Half of a toy robot's upper arm. The same piece serves as the front half on the left and the back half on the right, so 200,000 are needed a year. x is from the robot's middle, h above the floor, depth from the seam.
- Shoulder cap above: its lower edge runs from x 45, h 174 to x 98, h 208. It clamps the arm by a 2.6 mm screw at x 67, h 204.
- Gauntlet below: its upper edge runs from x 52, h 141.1 to x 96.5, h 180.8. Its screw is at x 89, h 158.5.
- Both have slots for something 11.2 mm wide and 2.3 mm deep on this side of the seam, leading to the screws from x 73.5, h 190 and x 81, h 167.5.
- The other half has sockets for 2 mm pegs at x 74, h 174.5 and x 82, h 179.5.
- Load: 70 N sideways at the hand, at h 108.5.
- The elbow doesn't move.

With a fixed elbow, the arm needs no joint of its own. I give it two flat tongues, 11 mm wide and 2.2 mm thick, which its neighbours clamp with screws they have anyway. The rest is a shell with a 1.3 mm wall and a raised biceps panel, all moulded in one piece of PC/ABS.

The upper tongue is the hard spot. Where it enters the cap, near h 192, the pull makes 70 × 84 mm = 5.9 N·m. Both halves' tongues together, 11 × 4.4 mm, would see 66 MPa if they bore it alone. So the shell ends only 0.1 mm from the cap's edge at the seam, lands on it and shares the bend.

Inside, two ribs of 0.9 mm run from one tongue to the other along their edges, so the load doesn't have to pass through the skin. They are thin because they stand behind the biceps. They carry the two pegs as well, and their roots have a radius of 0.6 mm. In plain ABS, I estimate 67 N before it tears, slightly under the target, and thicker tongues wouldn't enter the slots. So I choose a grade of PC/ABS that yields at 50 MPa or more, where ABS has 40. The tongues alone then hold 70 × 50 / 66 = 53 N instead of 42 N; these 11 N more make about 78 N. PC/ABS shrinks about as much as ABS, so all sizes stay as they are.

Both halves bend together, so I ask the designer of the other half for the same PC/ABS. Its shape doesn't change, but if it stays in ABS, it still tears at 67 N.

CAD program (FreeCAD, mm):

```python
"""Upper arm A, in PC/ABS. The front half of the left arm, and the back half of the right. y is the height h, z the depth from the seam."""

import math
import FreeCAD as App
import Part
from FreeCAD import Vector

WALL = 1.3
GAP = 0.2  # between mouldings that don't bear on each other
DRAFT = 1.0
PIN_DRAFT = 0.7  # in bores, on pegs and on seats
LEAN = math.tan(math.radians(1.5))  # the draft of a skin at its seam
SKIRT = 2.5  # a skin runs on so far past its seam
FOOT = -2.25  # where the bodies end below the seam, clear of the pegs
HIGH = 48  # clear above every skin
LOCATOR_D, LOCATOR_BOSS = 2, 4  # of the pegs that locate two halves


def centred(rows):
    """Rows with x0 and x1, from rows that give a half width in their place."""
    return [(y, -half, half, *rest) for y, half, *rest in rows]


SHELL_SCREW_CLEAR = 2.9
CAP_CUT = [(45, 174), (45, 150), (98, 150), (98, 208)]
CAP_SCREW = (67, 204)
# forms: their rows, and x, y, turn
UPPER_ARM = (centred([(s, r, r, 0.56) for s, r in ((-7, 7.5), (-1, 11), (6, 13.5), (12, 14.3), (18, 13.8), (24, 12.4), (27, 12.5), (32, 13.8), (38, 14))]), (81.6, 165.5, 25))
BICEPS = [(74.6, 167.8, 4), (85.6, 173.6, 3), (78.4, 193, 2), (65.6, 187, 2)]
BICEPS_LINE = [(68.2, 185.2), (76.2, 169.8)]
SHOULDER_BALL = (centred([(s, r, r, 0.56) for s, r in ((-13, 4.3), (-11, 8.2), (-7, 11.8), (0, 13.7), (5, 12.8))]), (73.2, 198.5, 0))
ELBOW_CUT = [(52, 141.1), (96.5, 180.8), (96.5, 215), (52, 215)]
GAUNTLET_SCREWS = [(89, 158.5), (86, 135.5)]
UPPER_ARM_RIBS = [((68.6, 189), (77.9, 164)), ((76.8, 194.3), (85.2, 170.5))]  # they join the edges of the two tongues
UPPER_ARM_PEGS = [(74, 174.5), (82, 179.5)]  # on those ribs
ARM_RIB, ARM_CORNER_R = 0.9, 0.6  # small, as they lie behind the biceps
TONGUE_W, TONGUE_T = 11, 2.2  # by which its neighbours clamp the arm
CAP_TONGUE = (73.5, 190)
ELBOW_TONGUE = (81, 167.5)


def between(keys, rows, at):
    k = min(max(sum(key <= at for key in keys), 1), len(keys) - 1)
    t = (at - keys[k - 1]) / (keys[k] - keys[k - 1])
    return [a + (b - a) * t for a, b in zip(rows[k - 1], rows[k])]


def runs(rows):
    """The distance along a skin to each of its rows."""
    run = [0]
    for a, b in zip(rows, rows[1:]):
        run.append(run[-1] + math.hypot(b[0] - a[0], max(abs(v - u) for u, v in zip(a[1:4], b[1:4]))))
    return run


def faired(rows):
    """Close rows on curves that pass through the given ones and never overshoot them."""
    run = runs(rows)
    steps = [b - a for a, b in zip(run, run[1:])]
    rates = [[(v - u) / h for u, v in zip(a, b)] for a, b, h in zip(rows, rows[1:], steps)]
    slopes = [rates[0], *([2 * p * q / (p + q) if p * q > 0 else 0 for p, q in zip(a, b)] for a, b in zip(rates, rates[1:])), rates[-1]]
    fine = []
    for k, h in enumerate(steps):
        for t in (i / 12 for i in range(12)):
            weights = ((1 + 2 * t) * (1 - t) ** 2, t * (1 - t) ** 2 * h, t * t * (3 - 2 * t), t * t * (t - 1) * h)
            fine.append([sum(w * v for w, v in zip(weights, column)) for column in zip(rows[k], slopes[k], rows[k + 1], slopes[k + 1])])
    return [*fine, list(rows[-1])]


def inset_rows(rows, inset):
    """The rows of the surface that lies so far inside the given one (outside, if negative)."""
    heights, moved = [r[0] for r in rows], []
    low, high, pick = heights[0], heights[-1], min if inset > 0 else max
    for y, *_, full in rows:
        y += inset * (1 - 2 * (y - low) / (high - low))
        levels = [min(max(y + inset * math.sin(math.radians(a)), low), high) for a in range(-90, 91, 6)]
        near = [(between(heights, rows, v), math.copysign(math.sqrt(max(inset ** 2 - (v - y) ** 2, 0)), inset)) for v in levels]
        moved.append([y, -pick(-r[1] - c for r, c in near), pick(r[2] - c for r, c in near), pick(r[3] - c for r, c in near), full])
    return moved


def half_oval(y, x0, x1, depth, full, tilt):
    """One section of a skin; it leans in from the seam, and tilts along y."""
    foot = 0.3
    rise, reach, lead = 3 * full * (depth + foot), 1.5 * full * (x1 - x0), 20 * SKIRT
    points = [(x1 + LEAN * SKIRT, -SKIRT), (x1, -foot), ((x0 + x1) / 2, depth), (x0, -foot), (x0 - LEAN * SKIRT, -SKIRT)]
    ways = [(-lead * LEAN, lead), (-rise * LEAN, rise), (-reach, 0), (-rise * LEAN, -rise), (-lead * LEAN, -lead)]
    points = [Vector(x, y + tilt * z, z) for x, z in points]
    ways = [Vector(x, tilt * z, z) for x, z in ways]
    knots = [0.0, 0.04, 1.04, 2.04, 2.08]
    # a cubic through the points, with the given derivative at each
    poles = [points[0]]
    for k in range(4):
        third = (knots[k + 1] - knots[k]) / 3
        poles += [points[k] + ways[k] * third, points[k + 1] - ways[k + 1] * third]
    poles.append(points[-1])
    arch = Part.BSplineCurve()
    arch.buildFromPolesMultsKnots(poles, [4, 2, 2, 2, 4], knots, False, 3)
    return Part.Wire([arch.toShape(), Part.makeLine(points[-1], points[0])])


def skin(form, inset=0.0):
    """The half body of a form, or the one that lies so far inside it."""
    rows, (x, y, turn) = form
    fine = inset_rows(faired(rows), inset) if inset else faired(rows)
    run, count = runs(fine), 22
    sections = []
    for i in range(count):
        row = between(run, fine, run[-1] * i / (count - 1))
        up = (row[0] - fine[0][0]) / (fine[-1][0] - fine[0][0])
        sections.append(half_oval(*row, math.tan(math.radians(PIN_DRAFT)) * (1 - 2 * up)))
    body = Part.makeLoft(sections, True, False, False, 8)
    body.Placement = App.Placement(Vector(x, y, 0), App.Rotation(Vector(0, 0, 1), turn))
    return body


def outline(corners, grow=0.0, z=0.0):
    """The wire round corners (x, y, radius), listed anticlockwise, grown all round."""
    points = [Vector(c[0], c[1], z) for c in corners]
    arcs = []
    for k, corner in enumerate(corners):
        into = (points[k] - points[k - 1]).normalize()
        out = (points[(k + 1) % len(points)] - points[k]).normalize()
        turn = math.atan2(into.cross(out).z, into.dot(out))
        outward = Vector(into.y + out.y, -into.x - out.x, 0).normalize()
        p = points[k] + outward * (grow / math.cos(turn / 2))
        radius = max(corner[2] + math.copysign(1, turn) * grow, 0.3) if len(corner) > 2 and corner[2] else 0
        back = radius * math.tan(abs(turn) / 2)
        arcs.append((p - into * back, p - outward * math.copysign(radius / math.cos(turn / 2) - radius, turn), p + out * back))
    edges = []
    for (start, middle, end), following in zip(arcs, [*arcs[1:], arcs[0]]):
        if (end - start).Length:
            edges.append(Part.Arc(start, middle, end).toShape())
        edges.append(Part.makeLine(end, following[0]))
    return Part.Wire(edges)


def prism(corners, z0=-2 * SKIRT, z1=HIGH, draft=DRAFT, grow=0.0, level=0.0):
    """An outline drawn from z0 to z1. It has its size at z = level, and narrows upward (widens, with a negative draft)."""
    return Part.makeLoft([outline(corners, grow - (z - level) * math.tan(math.radians(draft)), z) for z in (z0, z1)], True, True)


def cone(at, d, z0, z1, draft=PIN_DRAFT):
    """A round boss or bore that is d across at z0, and narrows toward z1 (widens, with a negative draft)."""
    base, way, length = Vector(at[0], at[1], z0), Vector(0, 0, z1 - z0), abs(z1 - z0)
    if not draft:
        return Part.makeCylinder(d / 2, length, base, way)
    return Part.makeCone(d / 2, d / 2 - length * math.tan(math.radians(draft)), length, base, way)


def bar(a, b, width):
    """The outline of a strip from a to b, with round ends."""
    a, b = Vector(a[0], a[1], 0), Vector(b[0], b[1], 0)
    way = (b - a).normalize() * (width / 2)
    side = Vector(-way.y, way.x, 0)
    return [(p.x, p.y, 0.45 * width) for p in (a - way - side, b + way - side, b + way + side, a - way + side)]


def spot(face, x, y):
    """Where a line of sight meets a face: the point, and the normal there."""
    surface = face.Surface
    hits = Part.Line(Vector(x, y, 0), Vector(x, y, HIGH)).intersectCS(surface)[0]
    point = Vector(x, y, max(hit.Z for hit in hits))
    return point, face.normalAt(*surface.parameter(point))


def bevel(form, corners, lift, width):
    """A column on an outline, that narrows by width while it rises by lift above the skin."""
    face = max(skin(form).Faces, key=lambda f: f.Area)
    sides = []
    for edge in outline(corners).OrderedEdges:
        count, columns = max(round(edge.Length / 7), 3), []
        for i in range(count):
            at = edge.FirstParameter + (edge.LastParameter - edge.FirstParameter) * i / count
            p, way = edge.valueAt(at), edge.tangentAt(at)
            on, normal = spot(face, p.x, p.y)
            inward = normal.cross(way).normalize() * width
            foot, top = (on + (normal * lift + inward) * share for share in (-0.3, 1.25))
            taper = Vector(-way.y, way.x, 0) * (LEAN / 2)
            columns.append((Vector(foot.x, foot.y, 1) - taper * (foot.z - 1), foot, top, Vector(top.x, top.y, HIGH) + taper * (HIGH - top.z)))
        sides.append(columns)
    rings = [[], [], [], []]
    for columns, following in zip(sides, [*sides[1:], sides[0]]):
        for edges, points in zip(rings, zip(*columns, following[0])):
            curve = Part.BSplineCurve()
            curve.interpolate(Points=list(points), Parameters=[float(i) for i in range(len(points))])
            edges.append(curve.toShape())
    return Part.makeLoft([Part.Wire(edges) for edges in rings], True, True)


def panel(form, corners, lift, width):
    """A raised panel with bevelled edges, that follows the skin."""
    return skin(form, -lift).common(bevel(form, corners, lift, width))


def open_side(room, seam=0.0):
    """A room, with all that lies behind the seam."""
    middle = room.BoundBox.Center
    behind = Part.makeBox(220, 220, HIGH, Vector(middle.x - 110, middle.y - 110, seam - HIGH))
    return behind.fuse(room.Solids)


def tongue(body, root, screw):
    """Adds a flat tongue that a screw clamps between two bosses."""
    body = body.fuse(prism(bar(root, screw, TONGUE_W), -SKIRT / 2, TONGUE_T, 0))
    return body.cut(cone(screw, SHELL_SCREW_CLEAR, -SKIRT, HIGH, 0))


def upper_arm_body(inset=0.0):
    """The upper arm, between the cap's underside and the gauntlet's top."""
    body = skin(UPPER_ARM, inset)
    if not inset:
        body = body.fuse(panel(UPPER_ARM, BICEPS, 0.6, 1.2))
        groove = prism(bar(*BICEPS_LINE, 1), 2, 26, -4 * DRAFT, level=13)
        body = body.cut(groove.cut(skin(UPPER_ARM, -0.25)))
    # the ball ends a little above the arm's underside, so that the two don't share a plane
    ball = skin(SHOULDER_BALL, inset).common(Part.makeBox(60, 60, HIGH, Vector(43, 168, 0.1 - SKIRT)))
    body = body.fuse(ball)
    for corners, z0 in ((CAP_CUT, FOOT), (ELBOW_CUT, -2 * SKIRT)):
        body = body.common(prism(corners, z0, draft=PIN_DRAFT, grow=-GAP / 2 - inset))
    return body


def upper_arm_outside():
    body = tongue(upper_arm_body(), CAP_TONGUE, CAP_SCREW)
    return tongue(body, ELBOW_TONGUE, GAUNTLET_SCREWS[0])


def upper_arm_inside():
    room = upper_arm_body(WALL).cut([prism(bar(*ends, ARM_RIB), draft=-PIN_DRAFT) for ends in UPPER_ARM_RIBS])
    # the walls round the room meet in a radius
    room = room.makeFillet(ARM_CORNER_R, [e for e in room.Edges if e.BoundBox.ZMax > 0])
    # pegs that stand on posts
    posts = [cone(at, LOCATOR_BOSS, 0, HIGH, -0.6).fuse(cone(at, LOCATOR_D, 0, -2, 4)) for at in UPPER_ARM_PEGS]
    return open_side(room).cut(posts)


result = upper_arm_outside().cut(upper_arm_inside()).removeSplitter()
Part.show(result)
```
